This is the top of a kitchen robot's cabinet. Spills land on it, and it is hosed daily.

- Datum: centre of its top face; x along the cart, y toward the back.
- Outside flush with the cabinet, 425 × 360 mm. It closes the sides down to the panels' top edges, 101.5 mm down, without touching them.
- It lies on a steel plate of 417 × 352 mm, which carries the loads.
- The arm's foot clamps through it: M10 bolts at (47 ± 77.5, ±77.5); 6 mm dowels at (107, −85) and (−13, 85); a 60 mm cable way at (47, 0).
- A 60 mm mast tube with a rubber grommet passes at (−152, 0).
- A key must reach two set screws from the back, at x = −152, 39 and 65 mm down. Blanking plugs for 10 mm holes then close its way.
- A push rail is welded on top, near the long edges.
- Four M5 studs, welded on beneath at (±150, ±105), pass through the plate and hold the deck and its rail down.
- Quantity: 50 yearly.

Water must find no seam on top, so the deck is one sheet with a skirt folded down on all four sides. Laser cutting and folding need no tool of their own.

The steel plate beneath takes the arm's load. The sheet therefore only has to stay flat and accept welds, and 2 mm of 304 does that. The inner bend radius is 2 mm, which leaves a flat of 417 × 352 mm inside: exactly the plate's size.

The skirt is 100 mm deep and stops 1.5 mm above the panels. At the corners the short skirts tuck behind the long ones with a 0.5 mm gap, so no raw end shows from the long sides. Folding alone would let water in there: the bends stop short of the corners, which leaves a hole about 2.5 mm square in the top edge and the open 0.5 mm gap below it. All four corners are therefore welded shut over the full 100 mm and ground flush. The steel plate's corners are rounded by 4 mm, and so stand 0.9 mm clear of the welds inside.

Bolt holes are 12 mm and dowel holes 7 mm, because the plate below does the locating. The mast's hole is 64 mm, for the grommet. Two 10 mm holes in the back skirt admit the key.

The part in FreeCAD (millimetres):

```python
"""Deck. Lies face down, with the skirt folded up: its top face is z = 0, z points down into the cabinet, and y toward the front."""

import FreeCAD as App
import Part
from FreeCAD import Vector

ARM_X = 47
FOOT_BOLTS = 155
FOOT_DOWELS = [(60, -85), (-60, 85)]
CART_X = 425
CART_Y = 360
BAND_Z = 850
DECK_Z = 950
DECK = 2
ARM_PLATE = 15
HARNESS_HOLE = 60
MAST_HOLE = 64
KEY_HOLE = 10
PLATE_Z = DECK_Z - DECK - ARM_PLATE
MAST_X = -152
SOCKET_SCREWS = (-22, -48)


def corners(wide, high):
    return [(sx * wide / 2, sy * high / 2) for sx, sy in ((1, 1), (-1, 1), (-1, -1), (1, -1))]


def block(x0, x1, y0, y1, z0, z1):
    return Part.makeBox(x1 - x0, y1 - y0, z1 - z0, Vector(x0, y0, z0))


ARM_BOLTS = [(ARM_X + x, y) for x, y in corners(FOOT_BOLTS, FOOT_BOLTS)]
ARM_DOWELS = [(ARM_X + x, y) for x, y in FOOT_DOWELS]

wide, deep, rim = CART_X - 4 * DECK, CART_Y - 4 * DECK, DECK_Z - BAND_Z
deck = block(-CART_X / 2, CART_X / 2, -CART_Y / 2, CART_Y / 2, 0, rim)
deck = deck.makeFillet(2 * DECK, [e for e in deck.Edges if e.CenterOfMass.z < 0.01])

# The corners are welded shut and ground flush: each weld fills the hole between two bends, and the gap below it.
bend_x, bend_y = (wide - 1) / 2, (deep - 1) / 2
inner_x, inner_y = CART_X / 2 - DECK, CART_Y / 2 - DECK
inside = block(-inner_x, inner_x, -inner_y, inner_y, 2 * DECK, rim + 1)
side_bends = block(-inner_x, inner_x, -bend_y, bend_y, DECK, rim + 1)
side_bends = side_bends.makeFillet(DECK, [
    e for e in side_bends.Edges
    if e.CenterOfMass.z < DECK + 0.01 and abs(e.CenterOfMass.x) > 1])
front_bends = block(-bend_x, bend_x, -inner_y, inner_y, DECK, rim + 1)
front_bends = front_bends.makeFillet(DECK, [
    e for e in front_bends.Edges
    if e.CenterOfMass.z < DECK + 0.01 and abs(e.CenterOfMass.y) > 1])
deck = deck.cut([inside, side_bends, front_bends]).removeSplitter()

holes = []
for points, d in ((ARM_BOLTS, 12), ([(x, -y) for x, y in ARM_DOWELS], 7), ([(ARM_X, 0)], HARNESS_HOLE), ([(MAST_X, 0)], MAST_HOLE)):
    holes += [Part.makeCylinder(d / 2, DECK + 2, Vector(x, y, -1)) for x, y in points]
for z in SOCKET_SCREWS:  # for the mast's set screws
    holes.append(Part.makeCylinder(KEY_HOLE / 2, DECK + 2, Vector(MAST_X, -CART_Y / 2 - 1, DECK_Z - PLATE_Z - z), Vector(0, 1, 0)))

result = deck.cut(holes).removeSplitter()
Part.show(result)
```
